When a robot picks up a gripper, compressed air at 7 bar must cross from one plate to the other without leaking. This part seals one such crossing. It sits in the lower plate, in a plain 14 mm bore, 8 mm deep, in a flat metal face. Below the bore the air goes on through a 10 mm hole set 1 mm off its axis. The upper plate comes down square and stops with a flat metal floor 4.5 mm above the lower face, inside a recess 22 mm across; the air outlet is in that floor.

The flow area should be at least 50 mm². Expect oil mist, 5 to 45 °C and half a million closings. A fitter must be able to change the part by hand, without tools. Yearly need: 8,000.

One piece of rubber can do everything here: seal in the bore, bridge the gap and spring back. Oil mist points to nitrile. Compression moulding suits a small round part, and the mould parts at the skirt's edge, so the flash there stays clear of the nose and stem.

The stem is 14.6 mm in a 14 mm bore, a squeeze of 0.3 mm on a 2.3 mm wall, or 13%. Air pressure inside presses it tighter. It is 7 mm long, 1 mm short of the bore's floor, with a tapered lead for pushing in by thumb.

A 19.5 mm skirt rests on the metal face and sets the height. Above it the nose narrows from 13.6 to 10.6 mm and ends at 5.5 mm, so the upper plate squeezes it by 1 mm, on a thin lip that yields easily.

The bore is moulded at 10 mm. If all the squeezed rubber moves inward it closes to 9.1 mm, which still gives 65 mm².

The part in CadQuery (millimetres):

```python
"""Air bushing."""

import math

import cadquery as cq

AIR_D = 10
STEM_D, STEM_L, STEM_LEAD = 14.6, 7, 1  # tight by 13% of its wall, and the air presses it tighter
SKIRT_D, SKIRT_LIP, SKIRT_H = 19.5, 0.6, 2.3
SHOULDER_D, SHOULDER_H, NOSE_FOOT_D, NOSE_D, NOSE_H = 16.6, 3.9, 13.6, 10.6, 5.5

bore, stem, shoulder = AIR_D / 2, STEM_D / 2, SHOULDER_D / 2

# the shoulder's arc rises upright from the skirt and ends at the foot of the nose
run, rise = shoulder - NOSE_FOOT_D / 2, SHOULDER_H - SKIRT_H
arc_r = (run**2 + rise**2) / (2 * run)
half_angle = math.atan2(rise, arc_r - run) / 2
arc_mid = (shoulder - arc_r + arc_r * math.cos(half_angle), SKIRT_H + arc_r * math.sin(half_angle))

bushing = (
    cq.Workplane("XZ")
    .moveTo(NOSE_FOOT_D / 2, SHOULDER_H)
    .lineTo(NOSE_D / 2, NOSE_H)
    .lineTo(bore, NOSE_H)
    .lineTo(bore, -STEM_L)
    .lineTo(stem - STEM_LEAD / 2, -STEM_L)
    .lineTo(stem, STEM_LEAD - STEM_L)
    .lineTo(stem, 0)
    .lineTo(SKIRT_D / 2, 0)
    .lineTo(SKIRT_D / 2, SKIRT_LIP)
    .lineTo(shoulder, SKIRT_H)
    .threePointArc(arc_mid, (NOSE_FOOT_D / 2, SHOULDER_H))
    .close()
    .revolve(360, (0, 0, 0), (0, 1, 0))
)

result = bushing
```
